- One sheet of a two-phase hybrid stepper's stator. The stack is 36 mm long, and a motor takes 71 of these sheets: 426,000 a year. The 72nd is an end sheet with holes in place of pegs, which parts the stack from the next one in the die.
- Origin: the shaft axis.
- Rotor inside: 32.84 mm across, 50 teeth, each 0.82 mm wide; air gap 0.08 mm.
- Eight equal coils, alternating between the phases, each of 20 turns of 0.63 mm wire wound in place by needle. Moulded liners 0.85 mm thick lie between wire and steel.
- Shell outside: bore 52.9 mm, with 3.4 mm wide channels at 30° and 210° reaching a 29.9 mm radius. The stack must stay tight when both are 85 K warm; aluminium shell.
- Torque on the whole stack: 1.15 N m. Flux alternates at 833 Hz at top speed.
- Sheets must hold together as a stack before winding.

Eight coils put the poles 45° apart, which is 6.25 rotor tooth pitches. Neighbouring poles therefore stand a quarter pitch off, as two phases need. Each pole has six teeth and leaves a slot mouth of 1.77 mm for the wire; a seventh tooth would close it.

The sheet is stamped from 0.5 mm electrical steel, the only sensible way to make 426,000 toothed outlines. The pole is 5.8 mm wide. Its flux splits in two behind the slots, so 2.8 mm of back iron carries each half at nearly the pole's flux density.

Four half-sheared pegs, 1.5 mm across and 0.25 mm high, lock each sheet to the next in the die. They lie on pole axes, where the flux parts to either side and the iron is least busy.

The outside is 52.99 mm, 0.09 mm over the shell's bore, of which warming takes about 0.05. Two ears, 3.3 mm wide, enter the channels as keys. The bore finishes at 33 mm, honed true to the shell's seats once the shell has been shrunk on. A sheet stamped at that size would leave nothing to hone, and the shell's squeeze and any stagger of the sheets would come out of the 0.08 mm air gap. The die therefore cuts the bore at 32.9 mm, in the end sheet too, which leaves 0.05 mm a side for the hone.

The part in FreeCAD (millimetres):

```python
"""Stator lamination."""

import math
import FreeCAD as App
import Part
from FreeCAD import Vector

STATOR_SEAT, SHRINK = 52.9, 0.09  # H6; the shell is shrunk on at 150 C, and is still tight when the motor is 85 K warm
KEY_ANGLES = (30, 210)
SHEET_T = 0.5
LOCK_D = 1.5
LOCK_H = 0.25
LOCKS = 4
STATOR_LOCK_R = 24.4
LOCK_GRIP = 0.02  # a peg takes the die's size, its pit the punch's
STATOR_D, STATOR_BORE, AIR_GAP = STATOR_SEAT + SHRINK, 33, 0.08
POLES, POLE_W, POLE_TEETH = 8, 5.8, 6
SLOT_FLOOR, SLOT_R, SLOT_CORNER = 18.35, 23.7, 0.5
ROTOR_D, ROTOR_TEETH, TOOTH_W = STATOR_BORE - 2 * AIR_GAP, 50, 0.82
TOOTH_PITCH = 360 / ROTOR_TEETH
STATOR_GAP_DEPTH = 0.7
HONING = 0.05  # left on the bore's radius, and honed away once the shell is on
EAR_W, EAR_R = 3.3, 28


def polar(r, angle):
    return Vector(r * math.cos(math.radians(angle)), r * math.sin(math.radians(angle)), 0)


def circle_of(r, first, count):
    return [polar(r, first + 360 * k / count) for k in range(count)]


POLE_ANGLES = [360 * k / POLES for k in range(POLES)]
STATOR_LOCKS = circle_of(STATOR_LOCK_R, 45, LOCKS)


def turned(shape, angle):
    return shape.rotated(Vector(0, 0, 0), Vector(0, 0, 1), angle)


def round_corners(shape, radius):
    """Fillets all the upright edges."""
    return shape.makeFillet(radius, [e for e in shape.Edges if e.BoundBox.ZLength > SHEET_T / 2])


def arc_ended(near, far, tip):
    """A prism along X, symmetric about it, with an arc through tip as its far end."""
    near_low, far_low = Vector(near.x, -near.y, 0), Vector(far.x, -far.y, 0)
    wire = Part.Wire([
        Part.LineSegment(near_low, far_low).toShape(),
        Part.Arc(far_low, Vector(tip, 0, 0), far).toShape(),
        Part.LineSegment(far, near).toShape(),
        Part.LineSegment(near, near_low).toShape(),
    ])
    return Part.Face(wire).extrude(Vector(0, 0, SHEET_T))


GAP_W = math.pi * ROTOR_D / ROTOR_TEETH - TOOTH_W
SLOT_MOUTH = 2 * STATOR_BORE / 2 * math.sin(math.radians(180 / POLES - (POLE_TEETH - 1) * TOOTH_PITCH / 2) - TOOTH_W / STATOR_BORE)


def stator_slot():
    """The room between two poles, lying along X."""
    half = math.radians(180 / POLES)
    near = Vector(SLOT_FLOOR, SLOT_FLOOR * math.tan(half) - POLE_W / 2 / math.cos(half), 0)
    far = polar(SLOT_R, 180 / POLES - math.degrees(math.asin(POLE_W / 2 / SLOT_R)))
    return round_corners(arc_ended(near, far, SLOT_R), SLOT_CORNER)


def stator_rim():
    # the cylinder's seam lies under the first ear
    disc = turned(Part.makeCylinder(STATOR_D / 2, SHEET_T), KEY_ANGLES[0])
    ear = round_corners(Part.makeBox(4, EAR_W, SHEET_T, Vector(EAR_R - 4, -EAR_W / 2, 0)), 0.5)
    return disc.multiFuse([turned(ear, angle) for angle in KEY_ANGLES]).removeSplitter()


def stator_bore():
    """The toothed bore, with the mouths of the slots."""
    tools = [Part.makeCylinder(STATOR_BORE / 2 - HONING, SHEET_T)]
    gap_end = STATOR_BORE / 2 + STATOR_GAP_DEPTH
    gap = arc_ended(Vector(gap_end - 3, GAP_W / 2, 0), Vector(gap_end - GAP_W / 2, GAP_W / 2, 0), gap_end)
    mouth = Part.makeBox(4, SLOT_MOUTH, SHEET_T, Vector(SLOT_FLOOR - 3, -SLOT_MOUTH / 2, 0))
    for pole in POLE_ANGLES:
        for k in range(POLE_TEETH - 1):
            tools.append(turned(gap, pole + (k - (POLE_TEETH - 2) / 2) * TOOTH_PITCH))
        tools.append(turned(mouth, pole + 180 / POLES))
    return tools[0].multiFuse(tools[1:]).removeSplitter()


slot = stator_slot()
part = stator_rim().cut(stator_bore())
part = part.cut([turned(slot, pole + 180 / POLES) for pole in POLE_ANGLES]).removeSplitter()

pegs = [Part.makeCylinder((LOCK_D + LOCK_GRIP) / 2, SHEET_T + LOCK_H, p) for p in STATOR_LOCKS]
pits = [Part.makeCylinder(LOCK_D / 2, LOCK_H, p) for p in STATOR_LOCKS]
part = part.multiFuse(pegs).removeSplitter()
part = part.cut(pits)

result = part
Part.show(result)
```
